Inside a robot's cable box, two in-line power connectors need a firm place, so that a fitter can plug them with one hand.

The box's front wall has two M4 threads, one 12 mm below the other. Seen facing that wall, with the upper thread as datum:
- both connectors snap upward into a level panel 2 mm thick, whose top is 12 mm above the datum
- the long one is 7 x 28 mm, centred 5 mm to the left and 22 mm out from the wall
- the short one is 7 x 10 mm, centred 5 mm to the right and 14 mm out
- their long sides point away from the wall

There are 62 mm from the wall to the box's rear cover, and 14 mm to the left of the datum before the side wall. Plugging pushes down with 60 N. Dry, still air. Yearly need: 2,000.

The connectors' latches ask for 2 mm sheet, and the wall's threads ask for an upright face. One strip with one square bend gives both. It is laser cut from S235, bent to 2 mm inside radius and zinc plated.

The shelf is 39 mm long and 24 mm wide; the leg hangs 30 mm down and has two 4.5 mm holes. The windows are 0.2 mm larger than the connectors, 7.2 x 28.2 and 7.2 x 10.2 mm. Set side by side, they leave a 2.8 mm web between them and 3.4 mm at each edge.

That is the weak section: 9.6 mm of width where both windows begin, 13 mm inside the long connector's centre. With 60 N the stress is 60 x 13 / (9.6 x 2² / 6) = 122 MPa, about half of the steel's yield. The nearest window starts 3.9 mm past the bend, so bending doesn't distort it.

The model, in FreeCAD:

```python
"""Plug bracket.

The origin lies on the wall, level with the shelf's top and 12 mm above the upper thread. Seen facing the wall, +x runs to the left; +y runs out from the wall.
"""

import math

import FreeCAD as App
import Part
from FreeCAD import Vector

CLEAR = {3: 3.4, 4: 4.5, 5: 5.5, 8: 9}
SHEET_T, SHEET_BEND_R = 2, 2
BRACKET_W = 24
BRACKET_SHELF = 39
BRACKET_FLANGE = 30
BRACKET_SCREWS = (12, 24)
ARM_LINK, SHOULDER_LINK = dict(ways=18, at=(5, 22)), dict(ways=6, at=(-5, 14))  # in-line connectors, and their places on the shelf
LINK_PITCH = 3
LINK_W = 7
LINK_PLAY = 0.2


def angle_section(up, along, x=0):
    """Sheet bent square, seen from the side: from its outer corner one leg hangs down, the other runs toward +y."""
    c = SHEET_BEND_R + SHEET_T  # both bend radii share this centre, (c, -c)

    def bend(r):
        d = r * math.sqrt(0.5)
        return Vector(x, c - r, -c), Vector(x, c - d, -c + d), Vector(x, c, -c + r)

    outer, inner = bend(SHEET_BEND_R + SHEET_T), bend(SHEET_BEND_R)
    shelf_top, shelf_bottom = Vector(x, along, 0), Vector(x, along, -SHEET_T)
    flange_front, flange_back = Vector(x, SHEET_T, -up), Vector(x, 0, -up)
    edges = [
        Part.Arc(*outer).toShape(),
        Part.LineSegment(outer[2], shelf_top).toShape(),
        Part.LineSegment(shelf_top, shelf_bottom).toShape(),
        Part.LineSegment(shelf_bottom, inner[2]).toShape(),
        Part.Arc(*reversed(inner)).toShape(),
        Part.LineSegment(inner[0], flange_front).toShape(),
        Part.LineSegment(flange_front, flange_back).toShape(),
        Part.LineSegment(flange_back, outer[0]).toShape(),
    ]
    return Part.Face(Part.Wire(edges))


def link_size(link, play=0):
    return LINK_W + play, link["ways"] / 2 * LINK_PITCH + 1 + play


# carries the two in-line connectors
bracket = angle_section(BRACKET_FLANGE, BRACKET_SHELF, -BRACKET_W / 2).extrude(Vector(BRACKET_W, 0, 0))
for link in (ARM_LINK, SHOULDER_LINK):
    x, y = link["at"]
    w, l = link_size(link, LINK_PLAY)
    bracket = bracket.cut(Part.makeBox(w, l, SHEET_T, Vector(x - w / 2, y - l / 2, -SHEET_T)))
for down in BRACKET_SCREWS:
    bracket = bracket.cut(Part.makeCylinder(CLEAR[4] / 2, SHEET_T, Vector(0, 0, -down), Vector(0, 1, 0)))

result = bracket
Part.show(result)
```
